Needed: 9,000 a year of one wall that guides and locks a plug-in power supply in a router, three per router. Zero is the wall's guiding face (x, supply on the positive side), the case's front (y) and underside (z); mm.
- Floor top z 1, cover underside z 42.5; the next bay begins at x -7.4.
- A front post, 1 thick, stands at y 0 to 1; its bend rises from the floor behind it.
- Supply: 220 long, 0.3 from the face. Its spring catch, 0.8 thick at z 20.4, spans y 9 to 23 and reaches x -1.2; pulling forward, it must be held.
- Floor rivets 2.4: x -4.6, y 50/115/210.
- Cover screws M3 from above: x -4.6, y 24/200, with at least three turns of thread.
- In one position per router, an earth block behind the wall is held by flush M3 screws at y 4.5, z 9.05/36.05, and pulls forward with 100 N.

A channel open away from the supply does all of this in one folded piece. The web guides, the lower flange takes the rivets, the upper flange takes the cover's screws, and the earth block fits between the flanges.

The thread sets the thickness. M3 has 0.5 mm pitch, so 1.5 mm sheet gives exactly three turns, tapped directly. The material is galvanised steel, laser-cut and folded.

The catch's window runs from y 8.2 to 24 and is 3 mm high. That leaves 0.8 mm of play before the catch's front face meets the edge, and 1.1 mm above and below it. The catch engages 1.2 mm of the web's 1.5 mm.

The wall begins at y 1.2, just behind the front post, and its lower corner is cut away round the post's bend. Countersunk holes for the earth block are in every wall, so one part serves all three positions. The two block screws take 50 N each.

CAD program (CadQuery, mm):

```python
"""Bay wall."""

import cadquery as cq

HEIGHT = 43.5
T, R = 1, 0.8  # sheet, inside radius
FOLD = T + R
SEAM = 0.2
EARTH_Z = (14.6, 30.5)
EARTH_MID = sum(EARTH_Z) / 2
BLOCK_T = 7
BLOCK_SCREW_Z = (EARTH_MID - 13.5, EARTH_MID + 13.5)
CLEAR, SUNK_HEAD = 3.4, 4.6  # M3
RIVET_CLEAR = 2.7
SUPPLY_W = 54.5
SUPPLY_L = 220
BAY_PITCH, BAY_PLAY = 62.5, 0.3
WALL_T, WALL_R, WALL_W, WALL_HOLE = 1.5, 1.2, BAY_PITCH - SUPPLY_W - 2 * BAY_PLAY, -4.6
WALL_SCREW_Y, WALL_RIVET_Y = (24, 200), (50, 115, 210)
CATCH_Y = (9, 23)
CATCH_Z = 19.4
CATCH_PLAY = 0.8


def about(middle, size):
    return middle - size / 2, middle + size / 2


def block(xs, ys, zs):
    """A box between three pairs of limits."""
    size = [b - a for a, b in (xs, ys, zs)]
    return cq.Workplane("XY").box(*size, centered=False).translate((xs[0], ys[0], zs[0]))


low, high = T + WALL_T, HEIGHT - T  # upper faces of the two flanges
length = (T + SEAM, SUPPLY_L)  # it backs the post in front of it

channel = block((-WALL_W, 0), length, (T, high)).edges("|Y and >X").fillet(WALL_R + WALL_T)
inside = block((-WALL_W, -WALL_T), length, (low, high - WALL_T)).edges("|Y and >X").fillet(WALL_R)

wall = (
    channel.cut(inside)
    .cut(block((-WALL_W, 0), (0, FOLD + 0.5), (0, T + WALL_T + WALL_R + 1)))
    .copyWorkplane(cq.Workplane("YZ"))
    .pushPoints([(T + BLOCK_T / 2, z) for z in BLOCK_SCREW_Z])
    .cskHole(CLEAR, SUNK_HEAD, 90, depth=WALL_T)
    .cut(block((-WALL_T, 0), (CATCH_Y[0] - CATCH_PLAY, CATCH_Y[1] + 1), about(T + CATCH_Z, 3)))  # seat of the latch
    .copyWorkplane(cq.Workplane("XY", origin=(0, 0, high)))
    .pushPoints([(WALL_HOLE, y) for y in WALL_SCREW_Y])
    .hole(3, WALL_T)  # M3, three threads: no tool draws a collar inside this channel
    .copyWorkplane(cq.Workplane("XY", origin=(0, 0, low)))
    .pushPoints([(WALL_HOLE, y) for y in WALL_RIVET_Y])
    .hole(RIVET_CLEAR, WALL_T)
)

result = wall
```
